- Lever that a finger moves to switch one 240 V breaker pole. It must insulate and keep the case window behind it covered.
- Datum: pivot axis and mid-plane; x points out along the lever, in mm.
- Pivot: two 3 mm stub posts, one from each side wall, ending 1.8 from the mid-plane. The walls are 9.7 apart.
- Window: 6.3 wide. Its ends stop the lever after 42 degrees, meeting flanks 4.6 off the centreline at x = 5 and 3.5 at x = 16.
- A contact arm turns on it at (−12.4, 3.1) by two knuckles of radius 1.3, lying 3.45 to 4.65 either side of the mid-plane. A spring pulls them forward with 25 N.
- That spring, 5.2 across, and a 1.2 plate swing in the mid-plane.
- To reset, it pushes a tab at (−13, 10), face sloping −17 degrees.
- A tie with tabs 3.35 × 1.2 joins it to its partner at x = 17; a hand gives up to 40 N.
- 1.2 million a year.

A live arm hangs on this lever close to an arc, so it is injection moulded in phenolic, parted on its mid-plane. Compression moulding would squeeze the charge round the slide and leave flash in the parting, which thickens the lever, and neck and cheeks have only 0.2 mm of play.

Three widths follow from the neighbours: 6.1 mm at the neck to pass the window, 9.5 mm at the cheeks between the walls, and 8.2 mm at the head for the finger. The head ends 21 mm from the pivot. A drum of 10.3 mm radius fills the window behind the lever.

The arm's sockets are open to the rear. The spring always pulls the knuckles forward, so they need no pin, and the arm can swing wide. A slot from the rear, 5.6 to 5.8 mm wide for the spring and 2.2 to 2.4 mm for the plate, separates the cheeks; a slide in the mould forms it.

A horn on the cheeks pushes the reset tab. The 3.6 mm cross hole just takes the corners of the tie's tabs, which measure 3.56 mm.

The model, in CadQuery:

```python
"""Handle."""

import cadquery as cq
from math import cos, radians, sin, tan

PITCH = 12.7
COVER = 3.2
WALL, CORE_DRAFT = 1.5, 0.5
SIDE = PITCH / 2
SEAM, ROOM = SIDE - COVER, SIDE - WALL
PLAY = 0.1
POST_D = 3
TIP_R, TIP_HALF, TAPER, NECK_HALF, DRUM_R = 21, 3, 5.5, SEAM - PLAY, 10.3
HEAD_R, HEAD_HALF, HOLE_R, HOLE_D = 14, 4.1, 17, 3.6
SOCKET, KNUCKLE_R = (-12.4, 3.1), 1.3  # where the contact arm turns in the handle
HORN, HORN_SLOPE = (-13, 10), -17  # where the handle pushes the reset tab
SLOT = [(3, 1.1), (-4, 1.2), (-4, 2.8), (-25, 3)]  # room for the plate and the spring


def polar(origin, radius, angle):
    return origin[0] + radius * cos(radians(angle)), origin[1] + radius * sin(radians(angle))


def profile(points):
    """A polygon with round corners: (x, y) is sharp, (x, y, r) has its own radius."""
    corners = [p[:2] for p in points]
    sketch = cq.Sketch().polygon(corners + corners[:1])
    for x, y, *r in points:
        if r:
            sketch = sketch.vertices(cq.selectors.NearestToPointSelector((x, y, 0))).fillet(r[0]).reset()
    return sketch


def both_sides(half):
    return [(x, -y, *r) for x, y, *r in half] + half[::-1]


def prism(shape, height):
    """Extrudes a sketch from the middle plane, narrowing upward."""
    return cq.Workplane("XY").placeSketch(shape).extrude(height, taper=CORE_DRAFT)


def cone(centre, diameter, z0, z1, taper):
    """A round prism from z0 to z1, narrowing toward z1."""
    radius, height = diameter / 2, abs(z1 - z0)
    return cq.Workplane(obj=cq.Solid.makeCone(
        radius, radius - height * tan(radians(taper)), height,
        cq.Vector(*centre, z0), cq.Vector(0, 0, z1 - z0)))


def lever_half(radius):
    return TIP_HALF + (TIP_R - radius) * tan(radians(TAPER))


drum = cone((0, 0), 2 * DRUM_R, 0, NECK_HALF, CORE_DRAFT).intersect(
    prism(profile(both_sides([(SLOT[0][0], 20), (20, 20)])), NECK_HALF))
neck = prism(profile(both_sides([(8, lever_half(8)), (HEAD_R + 1, lever_half(HEAD_R + 1))])), NECK_HALF)
head = prism(profile(both_sides([(HEAD_R, lever_half(HEAD_R)), (TIP_R, TIP_HALF, 0.4)])), HEAD_HALF)
cheek = prism(profile([
    (5.8, -4, 1), (5.8, 4, 1), (-7.6, 4.2, 2),
    (*polar(HORN, 1, HORN_SLOPE), 4), (*polar(HORN, -2.6, HORN_SLOPE), 0.8),
    (*polar(SOCKET, 2.8, 108), 2), SOCKET, (*polar(SOCKET, 3, 277), 0.6), (-3, -4.4, 3),
]), ROOM - PLAY)
cheek = cheek.cut(cone(SOCKET, 2 * KNUCKLE_R + 0.1, 0, ROOM, -CORE_DRAFT))

handle = (
    drum.union(neck).union(head).union(cheek)
    .cut(cone((0, 0), POST_D + 0.15, 0, ROOM, -CORE_DRAFT))
    .cut(cone((HOLE_R, 0), HOLE_D, 0, HEAD_HALF, -CORE_DRAFT))
    .cut(cone((HOLE_R, 0), HOLE_D + 0.8, HEAD_HALF, HEAD_HALF - 0.5, 45))
)
handle = handle.mirror("XY", union=True)
handle_slot = cq.Workplane("XZ").polyline(both_sides(SLOT)).close().extrude(15, both=True)

result = handle.cut(handle_slot)
```
